Each of a robot hand's six drives needs a worm between its gearmotor and a bronze wheel. Measure z along the worm from the point opposite the wheel's axis, with the motor at −z.
- Wheels are module 0.6: 22 teeth at 10.5 mm centres in five drives, 48 teeth at 18.3 mm in the sixth.
- With the motor off, the wheel must not turn the worm, down to a friction of 0.05.
- Thrust at rest: up to 790 N toward −z.
- Bearings: a bush with a 3.015 mm bore, z = 3.5 to 5.5, and a bronze nut with a 3.03 mm bore, z = −6 to −3.2, whose flat nose, 6.2 across, stands at z = −2.9.
- Housing bore 9.5 mm up to z = 2.75, narrowing beyond.
- Motor shaft 4 mm, with a slot 1.7 wide from z = −8.2 to −6.4; up to 0.29 N m.
- One million grasps, greased. 12,000 a year.

The centres fix the pitch diameter: 2 × 10.5 − 22 × 0.6 = 7.8 mm. That leaves the number of starts. One start gives a lead angle of 4.4°. The load turns the worm on an arm of 0.30 mm, while friction acts on 4.3 mm at the flanks and 2.3 mm at the thrust face. It locks above 0.30 / 6.6, about 0.045.

I turn thread and journals in one chucking from 42CrMo4, then harden it, grind the journals and thrust face, and polish the flanks, because it slides on bronze all its life. The thread is 5.2 mm long and 9.0 across, which passes the 9.5 bore.

A collar 5.4 mm across bears on the nut's nose. On 12.5 mm² of contact, 790 N makes 63 MPa. The journal in the nut is 3 mm; the one in the bush is 2.97, for 0.045 mm of play. A tang 1.6 mm thick drops into the motor shaft's slot, so the motor turns the worm but carries none of its thrust.

CAD program (build123d, mm):

```python
"""Worm."""

import functools
import math
from build123d import *

RUN = 0.03
LEAD_IN = 0.3  # the chamfer on the ends of the two journals
BUSH_D = 5
MODULE = 0.6
FLANK = 25
WORM_PITCH_D = 7.8
WORM_L = 5.2
LEAD = math.pi * MODULE
JOURNAL_D, THRUST_D, THRUST_Z, WORM_END = 3, 5.4, -2.9, -8  # a grip presses the worm on the nose of its nut
TIP_Z = (3.5, 5.2)
TIP_JOURNAL_D = JOURNAL_D - RUN
TANG_W = 1.6
TANG_L = 1.8


def outline(*corners):
    """A flat face through corners (u, v) or (u, v, radius)."""
    edges, ends = [], []
    for k, c in enumerate(corners):
        at, before, after = (Vector(*p[:2]) for p in (c, corners[k - 1], corners[(k + 1) % len(corners)]))
        a, b = (before - at).normalized(), (after - at).normalized()
        half = math.radians(a.get_angle(b)) / 2
        r = c[2] if len(c) > 2 else 0
        ends.append((at + a * r / math.tan(half), at + b * r / math.tan(half)))
        if r:
            edges.append(Edge.make_three_point_arc(ends[-1][0], at + (a + b).normalized() * (r / math.sin(half) - r), ends[-1][1]))
    edges += [Edge.make_line(ends[k - 1][1], ends[k][0]) for k in range(len(corners)) if (ends[k - 1][1] - ends[k][0]).length > 1e-6]
    face = Face(Wire(edges))
    return face if face.normal_at().Z > 0 else -face


@functools.cache
def make_worm():
    tip, root = WORM_PITCH_D / 2 + MODULE, WORM_PITCH_D / 2 - 1.25 * MODULE
    half = lambda r: LEAD / 4 + (r - WORM_PITCH_D / 2) * math.tan(math.radians(FLANK))
    groove = Plane.XZ * outline((root, -half(root)), (tip + 0.1, -half(tip + 0.1)), (tip + 0.1, half(tip + 0.1)), (root, half(root)))
    turn = Solid.sweep(groove, Wire([Edge.make_helix(LEAD, LEAD, root)]), is_frenet=True).rotate(Axis.Z, 90)
    journal, end, collar, top, thrust = JOURNAL_D / 2, TIP_JOURNAL_D / 2, THRUST_D / 2, TIP_Z[1], TIP_Z[0] - RUN
    with BuildPart() as worm:
        with BuildSketch(Plane.XZ):
            Polygon((0, WORM_END), (journal - LEAD_IN, WORM_END), (journal, WORM_END + LEAD_IN), (journal, THRUST_Z), (collar, THRUST_Z), (collar, -WORM_L / 2), (tip, -WORM_L / 2),
                    (tip, WORM_L / 2), (BUSH_D / 2 - 0.1, thrust), (end, thrust), (end, top - LEAD_IN), (end - LEAD_IN, top), (0, top), align=None)
        revolve(axis=Axis.Z)
        for k in range(-2, 3):
            add(Pos(0, 0, k * LEAD) * turn, mode=Mode.SUBTRACT)
        with Locations(*((s * (TANG_W / 2 + 1), 0, WORM_END) for s in (-1, 1))):  # the tang's flats
            Box(2, 6, 2 * TANG_L, mode=Mode.SUBTRACT)
    return worm.part


result = make_worm()
```
